Between the pelvis and the chest of a 0.5 kg walking robot sits the abdomen, a bay for the supply wires. Datum: its underside z = 0, mid-plane x = 0, arm axis y = 0, y rearward; mm.
- Pelvis below: four M2 screws from inside the bay at x ±8, y −2 and 4; a key 5 × 18.5 × 0.8 high, centred at y 2.45.
- Chest above at z 17.7: M2×8 screws through its 2 mm floor at x ±18.9, y −22 and 25. For location it has a 2.6 hole at x 18.9 and a slot at x −18.9, both at y 4.5.
- A stalled hip puts 210 N mm about y through both joints.
- Rear hatch: hinge axis at y 37.3, z 2.3. Its ears turn on 5 mm spacers that seat at x ±16.4, held by M2×10 screws.
- Three 2.2 mm wires come down at y −23.5 and leave at the left, where the hatch swings clear of them. A tug must not reach the board above. Cable ties are 2.5 × 0.8.
- Yearly need: 50.

A tray open at the top and rear suits the wiring, and the chest's floor closes it. It prints in PETG on its own floor.

The side walls are 4.2 mm thick because the chest's screws run down inside them: a 1.6 mm pilot leaves 1.3 mm on each side. The pilots are 7 mm deep and the screws engage 6 mm. Two pegs of 2.4 mm locate the chest. Each side has two windows that run up to the rim, so they need no bridging, and the wires leave by the rear left one.

The pelvis's key sits in a recess 1 mm deep, half the floor's thickness. Its screws are 16 mm apart across the robot, so a stalled hip pulls 210 / 16 = 13 N on a pair.

A small bridge on the floor, 2 mm thick over a tunnel 2.9 × 1.2 mm, takes the cable tie that holds the wires. The hinge is a 4.6 mm bar whose underside is level with the floor's, so it starts on the print bed. The front has an X-shaped groove.

The model, in CadQuery:

```python
"""Abdomen, in the robot's frame: x and y are as in the brief, but the underside lies at z = 107.6 (WAIST_Z)."""

import math
import cadquery as cq

TAB_Z = 18.5
CASE_WALL = 1
FIT = 0.2
GAP = 0.3
LEAD_IN = 0.3
CUP_FLOOR = CASE_WALL
INSERT_L = 2.5
IDLER_TOP = CUP_FLOOR - GAP
IDLER_SEAT = IDLER_TOP - INSERT_L
PILOT = 1.6
CLEAR = 2.3
TENON_H, TENON_FIT = 0.8, 0.1  # height of the pelvis's key, and the play on each side of it
GROOVE_W, GROOVE_H = 1, 0.6
WALL = 2
CHEST_Z = 125.3
WAIST_X, WAIST_FRONT, WAIST_BACK, WAIST_Z, WAIST_SIDE = 21, -28, 34.5, 107.6, 4.2
WAIST_WINDOWS, WAIST_CROSS = [(-12, -1), (10, 21)], (15.5, 7.3)
WAIST_SCREW_X = WAIST_X - WAIST_SIDE / 2
WAIST_SCREWS = [(x, y) for x in (WAIST_SCREW_X, -WAIST_SCREW_X) for y in (-22, 25)]  # their heads lie clear of the board's soldered pins
WAIST_PEG_Y, WAIST_PEG_D, WAIST_PEG_H, PELVIS_TENON_W = 4.5, 2.4, 1.6, 5
PELVIS_SCREWS = [(x, y) for x in (8, -8) for y in (-2, 4)]
HINGE_Y, HINGE_Z, HINGE_BAR_R, HINGE_X = 37.3, 109.9, 2.3, 16.4
LEG_ROLL_Y = -5
TIE_W = 2.5
RELIEF_Y, RELIEF_W, RELIEF_GAP = -7, 6.6, 1.2  # the bridge that the supply wires are tied to, between the front side windows
RELIEF_TOP = WAIST_Z + WALL + RELIEF_GAP + WALL
PELVIS_TENON_Y = LEG_ROLL_Y + IDLER_SEAT + TAB_Z / 2


def block(xs, ys, zs):
    """A box between two values of x, of y and of z."""
    size = [b - a for a, b in (xs, ys, zs)]
    return cq.Workplane("XY", origin=(xs[0], ys[0], zs[0])).box(*size, centered=False)


def both(half, middle=0):
    return middle - half, middle + half


def bore(body, plane, points, d, depth, lead=LEAD_IN):
    """Holes from a face inward, with a lead-in at their mouths."""
    return body.copyWorkplane(plane).pushPoints(points).cskHole(d, d + 2 * lead, 90, depth)


def cross_groove(half_w, half_h):
    """An X that is sunk into the front face."""
    face = cq.Workplane("XZ", origin=(0, WAIST_FRONT, (WAIST_Z + CHEST_Z) / 2))
    length = 2 * math.hypot(half_w, half_h) + GROOVE_W
    turn = math.degrees(math.atan2(half_h, half_w))
    rising = face.slot2D(length, GROOVE_W, turn).extrude(-GROOVE_H)
    falling = face.slot2D(length, GROOVE_W, -turn).extrude(-GROOVE_H)
    return rising.union(falling)


def make_abdomen():
    floor = WAIST_Z + WALL
    top = cq.Workplane("XY", origin=(0, 0, CHEST_Z))

    waist = block(both(WAIST_X), (WAIST_FRONT, WAIST_BACK), (WAIST_Z, CHEST_Z))
    waist = waist.cut(block(both(WAIST_X - WAIST_SIDE), (WAIST_FRONT + WALL, WAIST_BACK), (floor, CHEST_Z)))
    for window in WAIST_WINDOWS:
        waist = waist.cut(block(both(WAIST_X), window, (floor, CHEST_Z)))

    waist = waist.union(block(both(HINGE_X), (WAIST_BACK, HINGE_Y), (WAIST_Z, floor)))
    bar = cq.Workplane("YZ", origin=(-HINGE_X, HINGE_Y, HINGE_Z)).circle(HINGE_BAR_R).extrude(2 * HINGE_X)
    waist = waist.union(bar).cut(cross_groove(*WAIST_CROSS))
    for x, plane in ((HINGE_X, "YZ"), (-HINGE_X, "ZY")):
        end = cq.Workplane(plane, origin=(x, HINGE_Y, HINGE_Z))
        waist = bore(waist, end, [(0, 0)], PILOT, 6.5, FIT)

    waist = (
        waist.copyWorkplane(top)
        .pushPoints([(x, WAIST_PEG_Y) for x in both(WAIST_SCREW_X)])
        .circle(WAIST_PEG_D / 2)
        .extrude(WAIST_PEG_H)
        .faces(">Z")
        .edges()
        .chamfer(LEAD_IN)
    )

    # The recess for the pelvis's tenon
    waist = waist.cut(
        block(
            both(PELVIS_TENON_W / 2 + TENON_FIT),
            both(TAB_Z / 2 + TENON_FIT, PELVIS_TENON_Y),
            (WAIST_Z, WAIST_Z + TENON_H + FIT),
        )
    )
    waist = bore(waist, top, WAIST_SCREWS, PILOT, 7)
    waist = (
        waist.copyWorkplane(cq.Workplane("XY", origin=(0, 0, floor)))
        .pushPoints(PELVIS_SCREWS)
        .hole(CLEAR)
    )

    waist = waist.union(block(both(RELIEF_W / 2), both(TIE_W / 2 + WALL, RELIEF_Y), (floor, RELIEF_TOP)))
    return waist.cut(block(both(RELIEF_W / 2), both(TIE_W / 2 + FIT, RELIEF_Y), (floor, floor + RELIEF_GAP)))


result = make_abdomen()
```
